On top of a servo motor, two round connectors need a sealed, earthed mount with room for their leads. Origin: middle of the mount's front face, at the level of the housing's top; y rearward, z up; mm.

- The housing's top is flat from y = 2.3 to 35 and at least 58.4 wide. Its M3 threads are at x ±25.4, y 11.1 and x ±26.2, y 31.6, in a 4.8 wall. Screws are M3 x 8, driven from above. The threads run through into the housing, outside the gasket, so the screws are set with a thread lock that also seals.
- A gasket groove, 3 wide, will follow the edge of the hollow outward; the foot must cover it.
- The hollow must clear two grommets in the housing's top, through which the leads go down: 14.4 wide, 22.9 long and 1.2 high, at x ±11.8, y 18.7. The earth lead's lug is screwed down between them, at x 0, y 27.
- Connectors face forward at x ±15.3, z 19.4. Flanges 25.4 square, M2.5 x 8 screws on a 19.8 square through 3.2, tails 19.4 across and 3.5 long, O-rings under the flanges.
- Each connector arrives with its leads and a plug, up to 15.9 x 5.7, which must pass its opening.
- At most 40 high. Splashes, dust, about 100 °C. 5,000 a year.

A one-piece hood, open underneath, needs only one gasket to the housing and no lid. A380 die casting earths the connectors through its bare milled faces, and a slide in the die forms the two openings.

The openings start 20 across for the connectors' tails and narrow to upright slots of 10 x 18.6, which pass the plugs edgewise. The front wall is 6 thick. The M2.5 holes are drilled 6.2 deep plus the point, so a rib behind the inner ones keeps them blind and tight.

The foot is 3.8 thick under the M3 heads, which leaves 4.2 of thread in the housing. A groove in each side and a notch in each rear corner give the screws a straight way down. Between the screws the hollow widens to gain room for leads.

The rear screws stand 0.8 further out on each side than the front ones, so the box can't go on backwards. Height is 32.2.

The part in CadQuery (millimetres):

```python
"""Terminal box."""

from math import radians, sqrt, tan
import cadquery as cq

CORE_DRAFT = 1.5
STOCK = 0.5  # on the machined faces of the die castings
THREADS = {2.5: (0.45, 2.05), 3: (0.5, 2.5), 4: (0.7, 3.3), 5: (0.8, 4.2)}
DRILL_POINT = 140
PIN_DRAFT = 1
PAD_Y = 32.8
M3_HOLE = 3.4
BOX_TOP = 65  # above the motor's axis, as is PAD_Y, the housing's top
BOX_W = 58
BOX_L = 34.2
BOX_R = 3
BOX_DRAFT = 0.6
BOX_H = BOX_TOP - PAD_Y
FOOT_T, FOOT_FRONT, FOOT_STEP, FOOT_STEP_X, FOOT_REAR = 3.8, 2.6, 7.3, 24.5, 34.8
BOX_SCREW_X, BOX_SCREW_YS, GROOVE_W = 25.4, (11.1, 31.6), 6.4
BOX_REAR_SCREW_X = 26.2  # the rear screws stand wider, so that the box can't be screwed on the wrong way round
BOX_SCREWS = [(sx * x, y) for sx in (1, -1) for x, y in zip((BOX_SCREW_X, BOX_REAR_SCREW_X), BOX_SCREW_YS)]
BOX_WALL, BOX_FRONT_T, BOX_REAR_T, BOX_SIDE_T, BOX_RIB_W, BOX_RIB_Y = 2.6, 6, 3, 3.5, 5, 8
PORT_X, PORT_H, PORT_D, PORT_DEPTH = 15.3, 19.4, 20, 4.5
THROAT_W, THROAT_H, THROAT_DEPTH = 10, 18.6, 8  # an upright slot, which the plug on a receptacle's leads passes
PLATE_HOLES = 19.8
PLATE_TAP = 5.5
PLATE_DRILL = 6.2
PLATE_SCREWS = [(sx * PLATE_HOLES / 2, sy * PLATE_HOLES / 2) for sx in (1, -1) for sy in (1, -1)]
PORT_SCREWS = [(side * PORT_X + x, PORT_H + y) for side in (1, -1) for x, y in PLATE_SCREWS]


def figure(corners, z, inset=0):
    """A closed outline at height z through square corners (x, y) or (x, y, radius), counterclockwise, moved in by inset."""
    points = [cq.Vector(*corner[:2]) for corner in corners]
    rounds = []
    for i, (point, corner) in enumerate(zip(points, corners)):
        come = (point - points[i - 1]).normalized()
        go = (points[(i + 1) % len(points)] - point).normalized()
        turn = come.cross(go).z  # 1 at an outer corner, -1 at an inner one
        point = point + (go - come) * (inset * turn)
        r = corner[2] - inset * turn if len(corner) > 2 else 0
        rounds.append((r, point - come * r, point + (go - come) * (r * (1 - sqrt(0.5))), point + go * r))
    last = rounds[-1][3]
    outline = cq.Workplane("XY", origin=(0, 0, z)).moveTo(last.x, last.y)
    for r, start, middle, end in rounds:
        outline = outline.lineTo(start.x, start.y)
        if r:
            outline = outline.threePointArc((middle.x, middle.y), (end.x, end.y))
    return outline.close().val()


def both_sides(right):
    """A whole outline from its right half, which runs from the bottom to the top."""
    return right + [(-x, *rest) for x, *rest in reversed(right) if x]


def lean(length, angle=CORE_DRAFT):
    return length * tan(radians(angle))


def drafted(corners, wide, narrow, angle):
    """A prism that has the outline's size at z = wide, and tapers from there to z = narrow."""
    ends = [figure(corners, wide), figure(corners, narrow, lean(abs(narrow - wide), angle))]
    return cq.Workplane(obj=cq.Solid.makeLoft(ends, True))


def point_length(d):
    return d / 2 / tan(radians(DRILL_POINT / 2))


def tapped_hole(d, depth, drilled):
    """A blind thread along +Y, with its tap drill beyond it."""
    r, drill = d / 2, THREADS[d][1]
    return (
        cq.Workplane("XY")
        .polyline([(0, 0), (r, 0), (r, depth), (drill / 2, depth), (drill / 2, drilled), (0, drilled + point_length(drill))])
        .close()
        .revolve(360, (0, 0, 0), (0, 1, 0))
    )


def foot_corners():
    side = BOX_W / 2
    return both_sides([(FOOT_STEP_X, FOOT_FRONT, 1.5), (FOOT_STEP_X, FOOT_STEP, 0.8), (side, FOOT_STEP, 1), (side, FOOT_REAR, 2)])


def box_room_corners():
    """The hollow of the terminal box at its foot: it reaches out between the screws."""
    clear = GROOVE_W / 2 + BOX_WALL
    narrow, wide = BOX_SCREW_X - clear, BOX_W / 2 - BOX_SIDE_T
    front, back = BOX_SCREW_YS[0] + clear, BOX_SCREW_YS[1] - clear
    bulge, waist = 2, 3.2
    return both_sides([(narrow, BOX_FRONT_T, bulge), (narrow, front, waist), (wide, front, bulge), (wide, back, bulge),
                       (narrow, back, waist), (narrow, BOX_L - BOX_REAR_T, bulge)])


def box_room():
    room = drafted(box_room_corners(), -STOCK, BOX_H - BOX_WALL, CORE_DRAFT).faces(">Z").edges().fillet(1)
    # A rib behind the inner screws of each receptacle keeps their holes blind
    rib = drafted(both_sides([(BOX_RIB_W / 2, BOX_FRONT_T - 2), (BOX_RIB_W / 2, BOX_RIB_Y, 1.5)]), BOX_H, -1, PIN_DRAFT)
    for side in (1, -1):
        room = room.cut(rib.translate((side * (PORT_X - PLATE_HOLES / 2), 0, 0)))
    return room


def port_core(side, start=-1):
    """The opening for a receptacle, which narrows into the hollow."""
    r = PORT_D / 2
    corners = [(0, start), (r + lean(-start, 2), start), (r - lean(PORT_DEPTH, 2), PORT_DEPTH), (THROAT_W / 2, THROAT_DEPTH), (0, THROAT_DEPTH)]
    core = (
        cq.Workplane("XY", origin=(side * PORT_X, 0, PORT_H))
        .polyline(corners)
        .close()
        .revolve(360, (0, 0, 0), (0, 1, 0))
    )
    length = THROAT_DEPTH - (PORT_DEPTH - 1)
    narrowing = 2 * lean(length, 2)
    throat = (
        cq.Workplane("ZX", origin=(side * PORT_X, PORT_DEPTH - 1, PORT_H))
        .slot2D(THROAT_H, THROAT_W)
        .workplane(offset=length)
        .slot2D(THROAT_H - narrowing, THROAT_W - narrowing)
        .loft(ruled=True)
    )
    return core.union(throat)


def box_skin():
    """The outside of the terminal box as cast: a hood on a foot, parted between the two."""
    side, front = BOX_W / 2, -STOCK - 0.1
    skin = drafted(both_sides([(side, front), (side, BOX_L)]), FOOT_T, BOX_H, BOX_DRAFT)
    skin = skin.faces(">Z").edges("|Y").fillet(BOX_R)
    skin = skin.faces("<Y or >Y").edges().filter(lambda edge: edge.Center().z > FOOT_T + 1).fillet(1.2)
    # A groove in each side and a notch in each rear corner lead down to the screws
    grown = lean(BOX_H + 1 - FOOT_T, PIN_DRAFT)
    r, lip = GROOVE_W / 2 + grown, side + 0.1 - lean(BOX_H - FOOT_T, BOX_DRAFT)
    (groove, notch), root = BOX_SCREW_YS, BOX_SCREW_X - r
    out, behind = side + 3, BOX_L + 3
    recesses = [[(root, groove - r, r - 0.1), (lip, groove - r, 1), (lip, groove - r - 3), (out, groove - r - 3), (out, groove + r + 3),
                 (lip, groove + r + 3), (lip, groove + r, 1), (root, groove + r, r - 0.1)],
                [(root, notch - r, r - 0.1), (lip, notch - r, 1), (lip, notch - r - 3), (out, notch - r - 3), (out, behind), (root, behind)]]
    for corners in recesses:
        recess = drafted(corners, BOX_H + 1, FOOT_T, PIN_DRAFT)
        skin = skin.cut(recess).cut(recess.mirror("YZ"))
    return skin.union(drafted(foot_corners(), FOOT_T, -STOCK, 2))


box = box_skin().cut(box_room())
for side in (1, -1):
    box = box.cut(port_core(side))
# Milled foot and front face
box = box.intersect(cq.Workplane("XY").box(2 * BOX_W, 2 * BOX_L, 2 * BOX_H, centered=(True, False, False)))
box = box.cut(cq.Workplane("XY").pushPoints(BOX_SCREWS).circle(M3_HOLE / 2).extrude(FOOT_T))
plate_hole = tapped_hole(2.5, PLATE_TAP, PLATE_DRILL)
for x, z in PORT_SCREWS:
    box = box.cut(plate_hole.translate((x, 0, z)))

result = box
```
